When a stone gets between a crawler's track and its front wheel, the wheel moves back against a spring. This part takes the spring's force into the frame.
- It spans the 140 mm between two upright frame plates.
- The track adjuster stands on its front face, centred, with a foot 60 mm across and two M10 bolts 100 mm apart on a level line. The bolts come from behind.
- Force: up to 25.7 kN, square to the face at its middle.
- A cross tube stands 100 mm behind the front face; a spanner must still reach the bolts.
- Wet and muddy.
- Needed: 100 a year.

This is a short beam with its load in the middle. Taken as simply supported, it sees 25.7 kN × 140 / 4 = 900 N m. A plate 100 mm high and 20 mm thick has a section modulus of 6,667 mm³, so it carries 135 MPa, well under the 225 MPa of S235 at this thickness. At 15 mm the same sum gives 240 MPa, with nothing in hand.

It is a plain laser-cut rectangle, 140 × 100 mm, welded by its ends to the two frame plates. The 11 mm bolt holes lie 20 mm from the ends, where the bending is small. Behind the plate 80 mm stay free for the bolts and a spanner.

CAD program (CadQuery, mm):

```python
"""Reaction plate, drawn lying flat: z = 0 is its front face, with the metal below; x runs from one frame plate to the other, and y is its height."""

import cadquery as cq

SIDES = (-1, 1)
CLEAR = {4: 4.5, 5: 5.5, 6: 6.6, 8: 9, 10: 11, 12: 13.5, 16: 17.5}  # clearance holes, ISO 273 medium
PLATE_GAP = 140
REACTION_T = 20
TENSIONER_BOLTS = 100
CROSS_BOX = (100, 100, 5, 10)


plate = (
    cq.Workplane("XY")
    .rect(PLATE_GAP, CROSS_BOX[1])
    .extrude(-REACTION_T)
    .edges("|Z")
    .fillet(3)
    .faces(">Z")
    .workplane(origin=(0, 0, 0))
    .pushPoints([(k * TENSIONER_BOLTS / 2, 0) for k in SIDES])
    .hole(CLEAR[10])
)

result = plate
```
